This block is the lower half of a clamp that holds a drone's arm in its hub. Take the arm's axis as x, with the clamp's middle at x = 0.

- The arm is an eight-sided tube, 37 wide and 40 high, its corners cut 9 × 9 and rounded 3.5. It is pushed in from the +x side.
- The deck under the block lies 23 mm below the axis. M4 screws come up through it at y = ±24, and reach up to 8 mm into the block.
- The upper half starts 1 mm above the axis. Its M4 screws come down at the same places, and reach 9 mm below the axis.
- A stop pin ends at x = −7 and a grommet begins at x = +6.

At full thrust the arm presses down with 2.0 kN. Expect spray and fertiliser. We need 24,000 a year.

The arm must be gripped without play and must not turn, so the seat copies the lower half of its eight sides. I saw the block from 6061-T6 flat bar, 10 mm thick, which fits between pin and grommet. The seat is then milled, and the block anodised.

The top face lies 1 mm below the axis. With the upper half's 1 mm this leaves a 2 mm gap, so the screws squeeze the arm and not the blocks. The 2.0 kN on the seat's bottom flat, about 16 × 9 mm, is 14 MPa.

Each M4 hole is tapped right through. One thread then serves the deck's screw from below and the clamp's from above, and their ends do not meet in its 22 mm. At 58 mm wide, the block keeps 3 mm of metal outside each hole. A 0.8 mm chamfer on the +x side guides the arm in.

CAD program (CadQuery, mm):

```python
"""Lower clamp, drawn upside down: the face on the deck is at z = +23. A half turn about x puts it in place."""

import math
import cadquery as cq

LEAD_IN = 0.8
CLAMP_H, CLAMP_W, CLAMP_T, CLAMP_GAP = 23, 58, 10, 1
CLAMP_SCREW_Y = 24
INNER_W = 37
INNER_H = 40
INNER_CORNER = 9
INNER_R = 3.5


def both_sides(half):
    return half + [(-x, y) for x, y in reversed(half) if x]


def octagon(grow=0):
    """The section of the inner arm, grown all round."""
    w, h = INNER_W / 2 + grow, INNER_H / 2 + grow
    c = INNER_CORNER + grow * (2 - math.sqrt(2))
    points = both_sides([(w - c, -h), (w, c - h), (w, h - c), (w - c, h)])
    return cq.Sketch().polygon(points + points[:1]).vertices().fillet(INNER_R + grow)


def clamp_half():
    """Above the arm's axis, which runs along x."""
    arm = cq.Workplane("YZ", origin=(-CLAMP_T / 2, 0, 0)).placeSketch(octagon()).extrude(CLAMP_T)
    lead_in = (
        cq.Workplane("YZ", origin=(CLAMP_T / 2 - LEAD_IN, 0, 0))
        .placeSketch(octagon(), octagon(LEAD_IN).moved(cq.Location(cq.Vector(0, 0, LEAD_IN))))
        .loft(ruled=True)
    )
    return (
        cq.Workplane("XY", origin=(0, 0, CLAMP_GAP))
        .box(CLAMP_T, CLAMP_W, CLAMP_H - CLAMP_GAP, centered=(True, True, False))
        .cut(arm)
        .cut(lead_in)
    )


clamp = (
    clamp_half()
    .faces(">Z")
    .workplane(origin=(0, 0, CLAMP_H))
    .pushPoints([(0, y) for y in (-CLAMP_SCREW_Y, CLAMP_SCREW_Y)])
    .hole(4)
)

result = clamp
```
